- Shrouds a side propeller of an underwater vehicle and lets water in ahead of it.
- Datum: the shoulder of the thruster's housing, 57 mm across; aft is plus.
- Housing: M53 × 1 outside thread from +2 to +8.
- Propeller: sweeps 49.4 mm; blades from +47 to +54; hub 10 mm across, ending at +63.
- The vehicle's hull comes within 30.5 mm of the shaft's axis.
- Thrust of about 6 N, ahead and astern. Knocks against walls and tank floors.
- Sunlight, fresh and sea water.
- Users remove it by hand to reach the propeller.
- 600 a year; tooling must stay simple.

Inlets, struts and shroud in one tough, sun-resistant piece call for a moulding in ASA. At 600 a year one mould pays, provided it stays simple. So it parts at the throat, the bore widens both ways from there, and four slides form the inlets. The M53 thread is cut on the lathe, which avoids an unscrewing core.

The throat is 51 mm across at +44, and the blades run just behind it with a little under 1 mm of clearance. The shroud continues to +76, past the end of the hub.

The inlets are about 23 mm long, and together open about one and a half times the area of the throat, so they don't choke the propeller. Four struts about 8 mm wide and 3 mm thick remain between them. The inlets widen outward, so the slides draw freely.

The outside is largest at the parting plane, 58.4 mm, which leaves 1.3 mm to the hull. The duct screws on by hand against the shoulder.

CAD program (FreeCAD, mm):

```python
"""Duct. z runs aft along the shaft's axis; the housing's shoulder, the brief's datum, lies at z = 9."""

import math
import FreeCAD as App
import Part
from FreeCAD import Vector

LEAD_IN = 0.6
FINE = 1  # pitch of all housing threads
POD_D = 57
DUCT_FRONT, DUCT_COLLAR, DUCT_LIP, DUCT_THROAT_Z, DUCT_END, DUCT_D, DUCT_THROAT = 9, 18, 48, 53, 85, 58.4, 51
DUCT_INLET = 24
DUCT_SEAT = 53
DUCT_MOUTH, DUCT_RELIEF = (DUCT_SEAT, DUCT_FRONT, DUCT_COLLAR - 1), (DUCT_SEAT + 0.2, DUCT_COLLAR - 1, DUCT_COLLAR + 1.5)


def chamfered(rows):
    """A turned outline with its chamfers worked in, as (diameter, z)."""
    path = [(0, rows[0][1]), *rows, (0, rows[-1][1])]
    out = []
    for before, (d, z, *size), after in zip(path, path[1:], path[2:]):
        for other in (before, after) if size else ():
            share = size[0] / math.hypot((other[0] - d) / 2, other[1] - z)
            out.append((d + (other[0] - d) * share, z + (other[1] - z) * share))
        if not size:
            out.append((d, z))
    return out


def turned(rows):
    outline = [(0, rows[0][1]), *chamfered(rows), (0, rows[-1][1])]
    points = [Vector(d / 2, 0, z) for d, z in outline]
    section = Part.Face(Part.makePolygon(points + points[:1]))
    return section.revolve(Vector(0, 0, 0), Vector(0, 0, 1), 360)


def threaded_mouth(thread, relief):
    """What the lathe takes out of a moulding: the thread and its relief."""
    return turned([(d, z) for d, *ends in (thread, relief) for z in ends])


def duct_bore():
    return turned([(DUCT_SEAT - FINE, DUCT_FRONT), (DUCT_THROAT, DUCT_THROAT_Z), (DUCT_THROAT + 1.4, DUCT_END)])


def rounded_rectangle(x, z, width, height, radius):
    """A wire across the x axis, centred on y = 0 and the given z."""
    arcs = []
    for side, up, start in ((1, 1, 0), (-1, 1, 90), (-1, -1, 180), (1, -1, 270)):
        centre = Vector(x, side * (width / 2 - radius), z + up * (height / 2 - radius))
        angles = [math.radians(start + turn) for turn in (0, 45, 90)]
        arcs.append([centre + Vector(0, radius * math.cos(a), radius * math.sin(a)) for a in angles])
    edges = []
    for arc, following in zip(arcs, arcs[1:] + arcs[:1]):
        edges.append(Part.Arc(*arc).toShape())
        edges.append(Part.LineSegment(arc[2], following[0]).toShape())
    return Part.Wire(edges)


def duct_window(reach=40):
    """One of the four inlets between the struts; it widens outward."""
    sections = []
    for x in (16, reach):
        width = 24 + 1.3 * (x - 16)
        height = DUCT_LIP - DUCT_INLET - 1 + 0.08 * (x - 16)
        sections.append(rounded_rectangle(x, (DUCT_INLET + DUCT_LIP) / 2, width, height, 2))
    return Part.makeLoft(sections, True, True)


def duct_moulding():
    duct = turned([(POD_D, DUCT_FRONT), (DUCT_D, DUCT_THROAT_Z), (POD_D, DUCT_END, LEAD_IN)])
    duct = duct.cut(duct_bore())
    window = duct_window()
    for angle in (0, 90, 180, 270):
        duct = duct.cut(window.rotated(Vector(0, 0, 0), Vector(0, 0, 1), angle))
    return duct


result = duct_moulding().cut(threaded_mouth(DUCT_MOUTH, DUCT_RELIEF))
Part.show(result)
```
